400 a year of a closure for the underside of a robot's foot. It keeps water and dust out of the wiring space, and lets the arm breathe through a bought membrane.

Datum: the seat it closes, centred on the foot.
- Seat: at the bottom of a round recess, 132.4 mm across and 4 mm deep. The opening inside it is 112 mm across.
- Eight M3 threads in the seat on a 119 mm circle, the first at 22.5°.
- A foam gasket lies on the seat, with spacers at the screws that hold it at 1 mm.
- The foot stands on a flat plate that closes the recess. Air must get from the membrane to the recess's edge, where a groove leads outside.
- Membrane: self-adhesive, 21.5 mm across, for a 12.5 mm hole. It goes on the inner side, clear of the seat.

No load but the gasket's. It comes off for repairs.

A flat disc is enough, since only the gasket presses on it. It is laser-cut from 5052-H32 sheet, countersunk in a jig and anodised.

The thickness is settled from both sides. The recess is 4 mm deep and the gasket takes 1 mm. A 3 mm sheet would touch the plate below and shut off the air. With 2.5 mm, a gap of 0.5 mm stays open under the whole disc. An M3 countersunk head is about 1.9 mm deep, so it sits flush and still leaves metal under it.

The disc is 131.4 mm across, which gives 0.5 mm of play all round in the recess. Eight 3.4 mm holes match the threads.

The 12.5 mm vent hole lies 30 mm off centre. The membrane's edge then reaches a radius of 41 mm, well inside the 56 mm of the opening.

The part in FreeCAD (millimetres):

```python
"""Base cover. z points down, out of the foot, and starts at the disc's inner face, which lies on the gasket 1 mm below the seat."""

import math
import FreeCAD as App
import Part
from FreeCAD import Vector

SCREWS, SCREW_START = 8, 22.5
CLEARANCE = {2.5: 2.9, 3: 3.4, 4: 4.5, 5: 5.5, 6: 6.6, 8: 9}  # ISO 273
SUNK_HEAD = {3: (6.72, 2), 4: (8.96, 2.5), 5: (11.2, 3)}  # ISO 10642: across, key
HATCH_BOLTS = 59.5
COVER = 65.7
COVER_THICK = 2.5
VENT_HOLE = 12.5
VENT_AT = (-30, 0)


def polar(r, angle):
    return r * math.cos(math.radians(angle)), r * math.sin(math.radians(angle))


def circle_of(r, count, start=0):
    return [polar(r, start + 360 * k / count) for k in range(count)]


COVER_SCREWS = circle_of(HATCH_BOLTS, SCREWS, SCREW_START)


def base_cover_holes():
    d, sink = CLEARANCE[3], SUNK_HEAD[3][0]
    profile = [
        (0, -0.3),
        (d / 2, -0.3),
        (d / 2, COVER_THICK - (sink - d) / 2),
        (sink / 2 + 0.3, COVER_THICK + 0.3),
        (0, COVER_THICK + 0.3),
        (0, -0.3),
    ]
    section = Part.Face(Part.makePolygon([Vector(r, 0, z) for r, z in profile]))
    hole = section.revolve(Vector(0, 0, 0), Vector(0, 0, 1), 360)
    return [hole.translated(Vector(x, y, 0)) for x, y in COVER_SCREWS]


cover = Part.makeCylinder(COVER, COVER_THICK)
vent = Part.makeCylinder(VENT_HOLE / 2, COVER_THICK + 2, Vector(*VENT_AT, -1))
cover = cover.cut([vent, *base_cover_holes()])

result = cover
Part.show(result)
```
